- One of two rails under the cloth seat of a doll stroller; 200,000 a year.
- Datum: the front rivet, 4 mm, which joins it to the front leg. A second 4 mm rivet, 169 mm behind, joins it to the rear leg. Both run across the stroller, and the rail turns on them in folding.
- A spacer 11 mm across and 4.8 mm long keeps it off the front leg.
- The cloth slides over the rail from the front; its pocket is shut 64 mm ahead of the datum and must find support up to there.
- Both ends are closed by plugs with heads 1.2 mm thick that reach 4 mm inside.
- Load: 44 N downward and 76 N inward from the cloth, at worst all at the front tip.
- Low cost; damp cloth may lie against it.

A straight steel tube is the cheapest rail that will do: S355, 11 x 0.6 mm, as wide as the spacer it bears on. It is cut, deburred, drilled in a jig and powder coated against damp.

The front overhang sets the stress. With the whole load at the tip, 62 mm ahead of the rivet, the downward part gives 44 × 62/46.8 = 58 MPa at the hole. The inward part bends the tube across its holes, where the section modulus falls to about 26 mm³: 76 × 62/26 = 181 MPa. Even their sum is well below the yield of 355 MPa.

With its plug the front end reaches 63.2 mm, just inside the shut pocket. At the rear the tube runs 6.5 mm past its rivet. The hole of 4.3 mm then begins 4.35 mm from the end, clear of the plug.

The part in FreeCAD (millimetres):

```python
"""Seat tube."""

import FreeCAD as App
import Part
from FreeCAD import Vector

TUBE, TUBE_WALL = 11, 0.6
TUBE_R = TUBE / 2
HOLE = 4.3
END = 6.5
SEAT_SPAN, SEAT_NOSE = 169, 62  # seat tube between its rivets, and ahead of them

start = Vector(-SEAT_SPAN - END, 0, 0)
length = END + SEAT_SPAN + SEAT_NOSE
outer = Part.makeCylinder(TUBE_R, length, start, Vector(1, 0, 0))
bore = Part.makeCylinder(TUBE_R - TUBE_WALL, length, start, Vector(1, 0, 0))
result = outer.cut(bore)

for x in (-SEAT_SPAN, 0):
    result = result.cut(Part.makeCylinder(HOLE / 2, 2 * TUBE, Vector(x, 0, -TUBE)))

Part.show(result)
```
